The steel door of a robot's control cabinet has an air inlet 200 mm square for a heat exchanger behind it, and this inlet needs a hood that keeps falling dust and drips out and draws air from below. Measured from the door's middle, across and up, the inlet is centred at (80, 80); warm air leaves through slots whose nearest edge is at −106 mm across, two handles cross the door, their near edges 220 mm above and below the middle, and the door's corner screws stand 237 mm to each side. The door is 2 mm sheet and hangs in dusty packing halls, where 500 robots a year will use it.

Air should turn upward into the inlet, so the hood is a shallow tray on the door, closed on top and at both sides, but for a small relief at each upper corner, and open below. I cut it from 2 mm DC01 like the door, fold three walls and weld it on; both are then painted. Left open, each relief would be a slit a little over 3 mm wide between the ends of two walls, and would let falling dust and drips into the hood. So I have both filled with polyurethane seam sealer after painting, over the hood's whole depth.

It is 260 mm wide, centred 80 mm across, and 396 mm high, from 196 mm below the door's middle to 200 mm above. That covers the inlet with 28 mm to spare inside each side wall, and puts the mouth 176 mm below the inlet's lower edge, so drips and splashes have a long way to climb. The side wall stands between the inlet and the warm-air slots, 56 mm from them. Each handle stays at least 20 mm clear for fingers.

The hood stands out 24 mm. Its mouth is then 256 by 22 mm, about 56 cm². Its cut edges are brushed to 0.3 mm, as hands pass them at the handles.

The part in CadQuery (millimetres):

```python
"""Door box. The origin lies 80 mm across from the door's middle, on the hood's outer face; Z points to the door and Y down, so the open side is at +Y."""

import cadquery as cq

SHEET_BREAK = 0.3
SKIN_T = 2
DOOR_BOX_W = 260
DOOR_BOX_L = 400
DOOR_BOX_H = 24

t = SKIN_T
base_w, base_l = DOOR_BOX_W - 4 * t, DOOR_BOX_L - 4 * t


def flange(length):
    """A flange along X that bends up from Y = 0, with its cut edges broken on both faces."""
    return (
        cq.Workplane("YZ")
        .moveTo(-t, 0)  # the base keeps its full thickness at a flange's root
        .lineTo(0, 0)
        .tangentArcPoint((2 * t, 2 * t), relative=False)
        .lineTo(2 * t, DOOR_BOX_H)
        .lineTo(t, DOOR_BOX_H)
        .lineTo(t, 2 * t)
        .tangentArcPoint((0, t), relative=False)
        .lineTo(-t, t)
        .close()
        .extrude(length / 2, both=True)
        .edges("(<X or >X or >Z) and (not (<Y or (>Z and |Y)))")
        .chamfer(SHEET_BREAK)
    )


base = (
    cq.Workplane("XY")
    .box(base_w, base_l, t, centered=(True, True, False))
    .faces("|Z")
    .edges()
    .chamfer(SHEET_BREAK)
)

# the reliefs at the two upper corners are filled with seam sealer after painting
side = flange(base_l)
left = side.rotate((0, 0, 0), (0, 0, 1), 90).translate((-base_w / 2, 0, 0))
right = side.rotate((0, 0, 0), (0, 0, 1), -90).translate((base_w / 2, 0, 0))
upper = flange(base_w).rotate((0, 0, 0), (0, 0, 1), 180).translate((0, -base_l / 2, 0))

# open below: the heat exchanger draws its outside air here and blows it out of the door's slots
result = base.union(left).union(upper).union(right)
```
